An underwater vehicle picks up pipes with two grippers, one on each side plate; each has one of these bodies. Two a year, preferably identical.

Datum: the shoulder of an upright air cylinder, on its axis, 15 mm from the plate. x runs along the plate; heights are negative downward.

- The cylinder screws in from above by an M12 x 1.25 nose, 12 mm long, and pulls or pushes with 50 N.
- Its rod moves a fork, 15 mm in diameter, between heights -18 and -73. A key reaches the fork's set screw from the side at -48.5.
- Two 4 mm jaws, side by side across 8.2 mm, turn on 6 mm bushes, 30 mm long, at x = ±14, height -55.5. They swing outward by 84 degrees and reach up to -37.5. Each bush takes up to 52 N.
- Plate: M4 threads behind both bushes and at (23, -7).
- The floor is at -80. Chlorinated water.

One acetal block, 58 x 30 x 65 mm, is cylinder mount, fork guide and jaw bearing together. It needs no coating, and its bottom stays 15 mm off the floor.

The depth equals the bushes' 30 mm and puts the axis 15 mm from the plate. As both cheeks are alike, either may lie on the plate, so one shape serves both sides. The M4 screws pass through the bushes, so the pivots also hold the body; a third screw goes through at (23, -7).

Below the 12 mm thread a 16 mm chamber gives the fork 0.5 mm all round. An 8.8 mm slot runs the full width from height -36 down: 0.6 mm of play for the jaws, 1.5 mm above their arms, and open ends for their swing and for the key. The cheeks left are 10.6 mm thick, and 52 N over both is only 0.4 MPa on the holes.

The blank is routed, the chamber is milled from below and the slot is sawn.

The part in OpenSCAD (millimetres):

```openscad
// Gripper body. The origin is the cylinder's shoulder; either cheek may lie on a side plate.

$fn = 96;

CLEAR_4 = 4.5;
GRIPPER_SIZE = [58, 30, 65];
STROKE = 25;
CYLINDER_NOSE = 12;
CLEVIS_Z = -18;
CRANK_DROP = 25;
JAW_X = 14;
JAW_ROOM_D = 16;
JAW_SLOT = 8.8;
JAW_SLOT_TOP = -36;
JAW_BORE = 6.1;
JAW_Z = CLEVIS_Z - CRANK_DROP - STROKE / 2;
GRIPPER_SCREWS = [[-JAW_X, JAW_Z], [JAW_X, JAW_Z], [23, -7]];

width = GRIPPER_SIZE[0];
depth = GRIPPER_SIZE[1];
height = GRIPPER_SIZE[2];
pivots = [GRIPPER_SCREWS[0], GRIPPER_SCREWS[1]];
upper = GRIPPER_SCREWS[2];
eps = 0.01;

// A convex outline through corners [x, y, radius] around the origin's vertical axis.
module outline(corners) {
    hull()
        for (c = corners)
            translate([c[0] - sign(c[0]) * c[2], c[1]])
                circle(r = c[2]);
}

// Holes through both cheeks at points [x, z].
module drilled(points, d) {
    for (p = points)
        translate([p[0], 0, p[1]])
            rotate([90, 0, 0])
                cylinder(d = d, h = depth + 2 * eps, center = true);
}

difference() {
    rotate([90, 0, 0])
        linear_extrude(depth, center = true)
            outline([
                [-width / 2, -4, 4],
                [-width / 2, -height + 12, 12],
                [width / 2, -height + 12, 12],
                [width / 2, -4, 4]
            ]);

    translate([-width / 2 - eps, -JAW_SLOT / 2, JAW_SLOT_TOP - height])
        cube([width + 2 * eps, JAW_SLOT, height]);

    translate([0, 0, -CYLINDER_NOSE - height])
        cylinder(d = JAW_ROOM_D, h = height);
    translate([0, 0, -CYLINDER_NOSE - eps])
        cylinder(d = CYLINDER_NOSE, h = CYLINDER_NOSE + 2 * eps);

    drilled([upper], CLEAR_4);
    drilled(pivots, JAW_BORE);
}
```
